Two carriages share one load and must hang level. Each rests on a screw that presses down on a clamp block fixed to the lift chain; the lug ties this screw to the carriage.

What is given:
- a vertical carriage plate, 12 mm thick, that the lug stands out from;
- an M10 screw, vertical, 18 mm from the plate's face, set by hand and locked by a nut on top;
- the chain, which runs past: its plates begin 14.3 mm to one side of the screw's axis;
- an upward force on the screw of up to 6.1 kN, when one chain carries the whole lift.

Volume is 50 a year. Expect dust and damp.

The force acts 18 mm out from the plate, so the lug is a short cantilever: 6.1 kN × 18 mm = 110 N m at its root.

The chain limits the width. At 24 mm the lug clears it by 2.3 mm. With 15 mm thickness the root sees 110,000/(24 × 15²/6) = 122 MPa, well under the 235 MPa of S235. A 10 mm plate would reach 275 MPa and yield.

The 15 mm also gives the M10 thread one and a half diameters of length, so the screw needs no welded nut. The thread is cut after welding.

The lug reaches 32 mm out, 14 mm beyond the screw, with R8 corners. It is laser-cut, welded on by its straight edge and zinc plated with the carriage.

CAD program (CadQuery, mm):

```python
"""Level lug."""

import cadquery as cq

THICK = 15
LEVEL_AT = 18
LEVEL_LUG_W = 24


def make_level_lug():
    """Its screw bears on the clamp block's top and takes the chain's pull"""
    tip = LEVEL_AT + 14
    return (
        cq.Workplane("XY")
        .box(tip, LEVEL_LUG_W, THICK, centered=(False, True, True))
        .edges("|Z and >X")
        .fillet(8)
        .cut(cq.Workplane("XY").center(LEVEL_AT, 0).circle(5).extrude(THICK, both=True))
    )


result = make_level_lug()
```
